The electronics box in a robot arm's shoulder is open at the rear and needs a removable end.

- The box is 104 × 104 mm outside with 30 mm corner radii. Measure from its centre line and its rear edge.
- The lower half is a stiff tray with two M3 threads in its rear edge, 31 mm either side and 38 mm below centre.
- The upper half is a 1.5 mm sheet hood, its inside 50.5 mm above centre. It has no support of its own at the rear. Two M2.5 screws come down through it, 12 mm either side, 3.5 mm in front of the rear edge; they reach 4.5 mm below the sheet.
- Circuit boards begin 21 mm inside the rear edge.
- No load but handling; sand dust outside. Three a year.

The lid closes the box and also has to carry the hood's rear edge. A plain plate can't do the second job: an M2.5 thread in the edge of a 3 mm plate leaves 0.25 mm on each side.

So a lug stands on the inside, 36 wide, 9 high and 7 deep, with its top against the hood. The two threads sit in the middle of its depth, and the boards stay 14 mm away.

At three a year I mill plate and lug as one piece from 12 mm 6061. The plate follows the box's outline at 3 mm thickness, with a 1.5 mm chamfer round its outer edge. Two 3.4 mm holes take the screws into the tray. With those out, and the hood's two, the lid comes off to the rear.

Fitted dry, the lid wouldn't keep the dust out: only the hood's screws hold the two together, and they pull down, not forward. With 0.2 mm of play each way in 2.9 mm holes, they can leave a gap that wide, open to the boards. So the lid is bedded in a 1 mm bead of neutral-cure silicone, all round the rim of the plate's inner face. It goes on from the rear while the bead is wet, with the hood already in place; a hood lowered past the lid would wipe the bead off. A film of grease on the edges of hood and tray keeps the silicone from sticking there, so the lid still comes off. The bead is renewed each time lid or hood has been off.

CAD program (build123d, mm):

```python
"""Shoulder lid. x points forward and z up, from the box's centre line; the box's rear edge is at x = -97, and the lid's outer face at -100."""

from collections import namedtuple
from build123d import *

CLEAR = {2: 2.4, 2.5: 2.9, 3: 3.4, 4: 4.5, 5: 5.5, 6: 6.6, 8: 9}
Box3 = namedtuple("Box3", "wide high corner rear neck vent")
SHOULDER = Box3(104, 104, 30, -100, 98, 8)
HOOD_T = 1.5
LID_T, LUG_W, LUG_L, LUG_H = 3, 36, 7, 9
LID_SCREW_Y, LID_SCREW_Z, HOOD_SCREW_Y = 31, -38, 12


def box_outline(box, inset=0):
    """A corner box seen along x."""
    with BuildSketch(Plane.YZ) as outline:
        RectangleRounded(box.wide - 2 * inset, box.high - 2 * inset, box.corner - inset)
    return outline.sketch


LID_CHAMFER = 1.5
box = SHOULDER

back, top = box.rear + LID_T, box.high / 2 - HOOD_T
with BuildPart() as piece:
    extrude(Pos(box.rear, 0, 0) * box_outline(box), LID_T)  # the rim of its inner face is bedded in silicone
    chamfer(piece.faces().sort_by(Axis.X)[0].edges(), LID_CHAMFER)
    with BuildSketch(Plane.YZ.offset(back)), Locations((0, top - LUG_H / 2)):  # the hood's rear screws go into this lug
        RectangleRounded(LUG_W, LUG_H, 2)
    extrude(amount=LUG_L)
    with Locations((back + LUG_L / 2, 0, top)), GridLocations(0, 2 * HOOD_SCREW_Y, 1, 2):
        Hole(2.5 / 2, LUG_H)
    with Locations(Plane.YZ.offset(back)), Locations((0, LID_SCREW_Z)), GridLocations(2 * LID_SCREW_Y, 0, 2, 1):
        Hole(CLEAR[3] / 2, LID_T)

result = piece.part
```
